- Job: the spring of the right-hand latch on a plug-in fan tray. It carries a catch outside and a finger grip inside.
- Datum: x from the tray's centre plane, y rearward from its face, z from the fan's axis.
- Root: against the inside of a steel wall at x = 19.4, which ends at y = 22. Two 2 mm rivets at y = 19, z = -4.5 and 3.5.
- The wall is cut away from y = 0 to 9, for z within ±8.9.
- The catch sits on this part's outer face, which must lie at x = 20.4 there. Two 1.5 mm pegs at y = 4.7, z = -4.4 and -1.6 pass through into the grip, which backs the spring from about y = 7 forward.
- Motion: 2.6 mm inward at the face, at every release. The finger presses 8.6 mm ahead of the face, with 15 N at most.
- Indoor air, 0 to 45 °C.
- 50,000 a year, right-hand only.

A spring this short that moves 2.6 mm needs thin, hard strip. I use 301 stainless in spring temper, 0.3 mm thick and 16.6 mm high, which leaves 0.6 mm above and below in the cut-out. I estimate 6.5 N at the finger. With a lever of 26 mm to the rivets' edge, that bends the root to 6.5 x 26 / 0.249 = 680 MPa, about half of yield. At 0.5 mm thick the force would be 4.6 times as high, about 30 N, and miss the limit.

The root lies on the wall and the front must stand 1 mm further out, so the leaf has a shallow joggle between y = 8.6 and 7. Hard strip cracks in tight bends, so the inside radii are 1.2 mm, four thicknesses. That lets a progressive die form it with no heat treatment afterwards.

The holes are 0.1 mm over the rivets and pegs. With the rivets at uneven heights, the leaf can't be fitted upside down.

The model, in CadQuery:

```python
"""Latch leaf."""

import math

import cadquery as cq

HALF_W = 20.9
GRILLE_T = 0.6
GRILLE_X, GRILLE_Z = 20, 19.4  # half width and half height over the steel walls
WALL_STEPS = [(11.5, GRILLE_Z), (17, 18), (22, 12.5)]  # (as far as y, half height)
LEAF_RIVET_Y, LEAF_RIVET_Z = 19, (-4.5, 3.5)  # uneven, so that each leaf fits its own side only
LEAF_RIVET_D = 2
RIVET_PLAY = 0.1
LEAF_T, LEAF_R, LEAF_H, LEAF_TIP = 0.3, 1.2, 16.6, 0.4
LEAF_X = GRILLE_X - GRILLE_T - LEAF_T / 2
JOGGLE, JOGGLE_FROM, JOGGLE_TO = 1, 8.6, 7
LEAF_PATH = [(LEAF_X, WALL_STEPS[-1][0]), (LEAF_X, JOGGLE_FROM), (LEAF_X + JOGGLE, JOGGLE_TO), (LEAF_X + JOGGLE, LEAF_TIP)]
CATCH_Z = -3
PEG_D = 1.5
PEG_Y = 4.7
PEG_PITCH = 2.8
PEG_Z = [CATCH_Z - PEG_PITCH / 2, CATCH_Z + PEG_PITCH / 2]


def corners(*points):
    """Selector of the upright edges at these points of the section."""
    first, second = [cq.selectors.NearestToPointSelector((x, y, 0)) for x, y in points]
    return first + second


hand = 1

# the two skins of the sheet, mitred at the bends
bend = math.atan2(JOGGLE, JOGGLE_FROM - JOGGLE_TO)
mitre = LEAF_T / 2 * math.tan(bend / 2)
shifts = [0, mitre, mitre, 0]
front = [(x + LEAF_T / 2, y + s) for (x, y), s in zip(LEAF_PATH, shifts)]
back = [(x - LEAF_T / 2, y - s) for (x, y), s in zip(LEAF_PATH, shifts)]

leaf = (
    cq.Workplane("XY")
    .workplane(offset=-LEAF_H / 2)
    .polyline(front + back[::-1])
    .close()
    .extrude(LEAF_H)
    .edges(corners(front[1], back[2]))
    .fillet(LEAF_R)
    .edges(corners(back[1], front[2]))
    .fillet(LEAF_R + LEAF_T)
)

holes = (
    cq.Workplane("YZ")
    .pushPoints([(LEAF_RIVET_Y, hand * z) for z in LEAF_RIVET_Z])
    .circle((LEAF_RIVET_D + RIVET_PLAY) / 2)
    .pushPoints([(PEG_Y, hand * z) for z in PEG_Z])
    .circle((PEG_D + RIVET_PLAY) / 2)
    .extrude(HALF_W)
)

result = leaf.cut(holes)
```
